Four loose tubes in each valve carry air from a manifold up to two cylinders, so the year's 500 valves take 2,000. Each tube stands between two facing sockets. Both sockets are 10 mm wide and 6 mm deep, and the outer 0.9 mm of that depth is a lead-in chamfer. Their floors are 115 mm apart and their mouths 103 mm. A 7.5 × 1.5 mm FKM O-ring seals each end.

The manifold is pushed up from below after the tubes and screwed tight against the housing. It must seat fully, and the tube has no other fixing. The cylinder's duct is 4.2 mm wide, and the tube should not throttle it. Moving parts and covers leave a clear circle of 20 mm round the tube's axis. The air is clean and dry, at 0.66 MPa and up to 60 °C.

Trapped between two socket floors, the tube needs no fastener, but it must never hold the manifold off its seat. It is therefore 114.4 mm long, 0.6 mm less than the space.

The O-rings sit in grooves with a 7.6 mm floor. In a 10 mm socket that leaves 1.2 mm for the 1.5 mm cord, a squeeze of 20%. Each groove ends 3.5 mm from the tube's end. Even with all the play at one side, the ring is within 4.1 mm of the floor, inside the 5.1 mm of parallel bore.

The ends are 9.92 mm across and 7 mm long, 1 mm longer than the sockets are deep, so the 12 mm body never touches a mouth. The 5 mm bore is wider than the 4.2 mm duct and leaves 1.3 mm of wall under the grooves.

Both ends are alike, so the tube cannot go in the wrong way up. It is turned from thick-walled 6061-T6 tube and anodised.

The model, in CadQuery:

```python
"""Transfer tube."""

import cadquery as cq

BOX_H = 302
CYL_L = 167
CYL_Z = BOX_H - CYL_L
SOCKET_H = 6
RISER_D = 12
RISER_BORE = 5
RISER_END = (9.92, 7)
RIB_H = 32
RISER_Z = RIB_H - SOCKET_H
RISER_L = CYL_Z + SOCKET_H - RISER_Z - 0.6
RISER_GROOVES = [(7.6, 1.5, 2), (7.6, RISER_L - 3.5, 2)]


def ring(outer, inner, height):
    return cq.Workplane("XY").circle(outer / 2).circle(inner / 2).extrude(height)


def turn_grooves(body, *grooves):
    for d, z, width in grooves:
        body = body.cut(ring(2 * d, d, width).translate((0, 0, z)))
    return body


tube = (
    cq.Workplane("XY")
    .circle(RISER_END[0] / 2)
    .extrude(RISER_L)
    .faces("<Z or >Z")
    .edges()
    .chamfer(0.4)
)
tube = tube.union(
    cq.Workplane("XY", origin=(0, 0, RISER_END[1]))
    .circle(RISER_D / 2)
    .extrude(RISER_L - 2 * RISER_END[1])
)
tube = tube.cut(cq.Workplane("XY").circle(RISER_BORE / 2).extrude(RISER_L))
tube = turn_grooves(tube, *RISER_GROOVES)

result = tube
```
